On each side of a robot's wrist a belt drive runs in the open and needs closing in against spray and grit; one cover design should serve both sides, 3,000 a year. The datum is the wrist's flat side face, with its origin on the front pulley's axis; the rear pulley is at x −89. The face is pear-shaped: a 58 mm radius about the front axis and 34 mm about the rear one, joined by tangents. M3 threads lie at (25, ±47) and (−75, ±34). Round the front axis a reducer's rim, 92 mm across, stands 8 mm high. The tallest thing inside is an idler's screw head at (−53, 21), 23 mm above the face. A 1 mm gasket, squeezed to 0.8 mm, lies under the cover. The wrist works close to the parts being cut, so it should stay slim.

Three thousand a year pay for a die, and a casting gives a thin shell with bosses in one piece. It is A380, with its seat ground flat for the gasket and then painted.

The outline repeats the wrist's pear shape. It is symmetrical about the long axis, so the same cover fits left and right. The height is 26 mm with 2.5 mm walls. With the gasket, the inside then lies 24.3 mm above the face and clears the idler's screw by 1.3 mm. The sides lean in by 1 mm over the first 21 mm as draft, and the top edge is drawn in further, so that it slides past a workpiece.

The screws sit low in pockets that open to the side, on 5 mm of metal. Short M3 screws are enough, and water runs out of the pockets. Inside, each pocket is a round boss of 6 mm radius at its foot. The front ones pass the reducer's rim with about 0.7 mm to spare.

The part in build123d (millimetres):

```python
"""Wrist cover. z = 0 is its seat on the squeezed gasket, 0.8 mm above the wrist's face; x and y are from the front pulley's axis."""

import math
from collections import namedtuple
from functools import cache
from build123d import *

LEAD = 0.5  # lead-in chamfer
STOCK = 3
POCKET_R = 10.5
PITCH = {3: 0.5, 4: 0.7, 5: 0.8, 6: 1, 8: 1.25, 10: 1.5, 12: 1.75, 16: 2}
CLEAR = {3: 3.4, 4: 4.5, 5: 5.5, 6: 6.6, 8: 9, 10: 11, 12: 13.5, 16: 18}
CUT = Mode.SUBTRACT


def up(z, x=0, y=0):
    return Plane((x, y, z), (1, 0, 0), (0, 0, 1))


def polar(r, angle):
    return r * math.cos(math.radians(angle)), r * math.sin(math.radians(angle))


def within(outer, inner):
    return Plane(outer.location * inner.location)


def oblong(x0, x1, y0, y1):
    return [(x0, y0), (x1, y0), (x1, y1), (x0, y1)]


def sketch(corners, radius=0, plane=Plane.XY):
    """A face inside corners (x, y) or (x, y, own radius)."""
    spans = []
    for k, corner in enumerate(corners):
        before, here, after = (Vector(*corners[(k + i) % len(corners)][:2]) for i in (-1, 0, 1))
        r = corner[2] if len(corner) > 2 else radius
        a, b = (before - here).normalized(), (after - here).normalized()
        half = math.radians(a.get_angle(b)) / 2
        spans.append([here + a * (r / math.tan(half)), here + (a + b).normalized() * (r / math.sin(half) - r), here + b * (r / math.tan(half))] if r else [here])
    edges = []
    for span, following in zip(spans, spans[1:] + spans[:1]):
        edges += [Edge.make_three_point_arc(*span)] if len(span) > 1 else []
        edges += [Edge.make_line(span[-1], following[0])] if (span[-1] - following[0]).length > 1e-6 else []
    return plane * Face(Wire(edges))


def prism(corners, z0, z1, plane=Plane.XY, radius=0, taper=0, mode=Mode.ADD):
    way = plane.z_dir * math.copysign(1, z1 - z0)
    face = sketch(corners, radius, plane.offset(z0))
    return extrude(face if face.normal_at().dot(way) > 0 else -face, abs(z1 - z0), dir=way, taper=taper, mode=mode)


def turned(profile, plane=Plane.XY, mode=Mode.ADD):
    """The profile (r, z) revolved about the plane's normal."""
    return revolve(sketch(profile, 0, within(plane, Plane.XZ)), Axis(plane.origin, plane.z_dir), mode=mode)


def rod(diameter, z0, z1, plane=Plane.XY, at=((0, 0),), mode=Mode.ADD):
    faces = [within(plane, up(z0, x, y)) * Face(Wire.make_circle(diameter / 2)) for x, y in at]
    return extrude(faces, z1 - z0, dir=plane.z_dir, mode=mode)


Holes = namedtuple("Holes", "plane at kind size depth spot blind fine drilled", defaults=[None, False, None, None])
Bore = namedtuple("Bore", "plane steps fits", defaults=[()])
Facing = namedtuple("Facing", "plane outline height", defaults=[STOCK + 1])


def thread_pitch(holes):
    return holes.fine or PITCH[holes.size]


def drill_size(holes):
    if holes.kind in ("tap", "nut"):
        return round(holes.size - thread_pitch(holes) + 0.01, 1)
    return CLEAR[holes.size] if holes.kind == "clear" else holes.size


def drill_depth(holes):
    return holes.drilled or holes.depth + (2 * thread_pitch(holes) if holes.kind == "tap" else 0)


def hole_cuts(holes):
    r, deep = drill_size(holes) / 2, drill_depth(holes)
    mouth = holes.size / 2 if holes.kind in ("tap", "nut") else r
    profile = [(0, holes.spot[1]), (holes.spot[0] / 2, holes.spot[1]), (holes.spot[0] / 2, 0), (mouth, 0)] if holes.spot else [(0, LEAD), (mouth, LEAD)]
    profile += [(mouth, 0 if holes.kind == "cone" else -holes.depth)]
    profile += [(r, -holes.depth), (r, -deep), (0, -deep - r * math.tan(math.radians(20)))] if holes.kind == "tap" else [(0, -deep - holes.blind * r * math.tan(math.radians(31)))]
    hole = turned(profile, mode=Mode.PRIVATE)
    return [holes.plane * Pos(x, y) * hole for x, y in holes.at]


def bore_cuts(bore):
    profile, top = [(0, 0)], 0
    for diameter, depth in bore.steps:
        r = diameter / 2
        profile += [(r + LEAD, -top), (r, -top - LEAD)] if diameter in bore.fits else [(r, -top)]
        profile, top = [*profile, (r, -depth)], depth
    return [turned([*profile, (0, -top)], bore.plane, Mode.PRIVATE)]


def facing_cuts(facing):
    if isinstance(facing.outline, list):
        return [prism(facing.outline, 0, facing.height, facing.plane, POCKET_R, mode=Mode.PRIVATE)]
    return [rod(facing.outline, 0, facing.height, facing.plane, mode=Mode.PRIVATE)]


def machined(*features):
    """Cuts the faces, then the bores, then the holes."""
    for kind, cuts in ((Facing, facing_cuts), (Bore, bore_cuts), (Holes, hole_cuts)):
        if tools := [cut for feature in features if isinstance(feature, kind) for cut in cuts(feature)]:
            add(tools, mode=CUT)


def casting(skin, room, work):
    with BuildPart() as piece:
        add(skin)
        add(room, mode=CUT)
        machined(*work)
    return piece.part


MITRE_APEX = -89
CHEEK_R = 58
CHEEK_TAIL_R = 34
WRIST_COVER_HEIGHT = 26
WRIST_COVER_WALL = 2.5
WRIST_COVER_FLANGE = 5
WRIST_COVER_SCREWS = [polar(53, 62), polar(53, -62), (-75, 34), (-75, -34)]
WRIST_COVER_HOLES = Holes(up(WRIST_COVER_FLANGE), WRIST_COVER_SCREWS, "clear", 3, WRIST_COVER_FLANGE)


def cheek_outline(inset=0):
    """The pear shape of a wrist cheek and its cover: two circles and their tangents."""
    big, small, lean = CHEEK_R - inset, CHEEK_TAIL_R - inset, math.asin((CHEEK_R - CHEEK_TAIL_R) / -MITRE_APEX)
    wide, narrow = big * math.tan(math.pi / 4 + lean / 2), small * math.tan(math.pi / 4 - lean / 2)
    return [(big, -wide, big), (big, wide, big), (MITRE_APEX - small, narrow, small), (MITRE_APEX - small, -narrow, small)]


def cheek(plane, inset=0):
    return sketch(cheek_outline(inset), 0, plane)


@cache
def wrist_cover_skin():
    with BuildPart() as skin:
        loft([cheek(up(z), inset) for z, inset in ((0, 0), (WRIST_COVER_HEIGHT - 5, 1), (WRIST_COVER_HEIGHT - 1.5, 2.6), (WRIST_COVER_HEIGHT, 6))], ruled=True)
        for x, y in WRIST_COVER_SCREWS:
            outward = Plane((x, y, 0), (x if x > 0 else -10, y, 0), (0, 0, 1))
            prism(oblong(-3.3, 12, -3.3, 3.3), WRIST_COVER_FLANGE, WRIST_COVER_HEIGHT + 1, outward, 3, -1.5, CUT)
    return skin.part


@cache
def wrist_cover_room():
    top = WRIST_COVER_HEIGHT - WRIST_COVER_WALL
    with BuildPart() as room:
        loft([cheek(up(z), inset + WRIST_COVER_WALL) for z, inset in ((0, 0), (top - 3, 1), (top, 4))], ruled=True)
        for x, y in WRIST_COVER_SCREWS:
            turned([(0, 0), (6, 0), (6.8, top), (0, top)], up(0, x, y), CUT)
    return room.part


@cache
def make_wrist_cover():
    return casting(wrist_cover_skin(), wrist_cover_room(), [WRIST_COVER_HOLES])


result = make_wrist_cover()
```
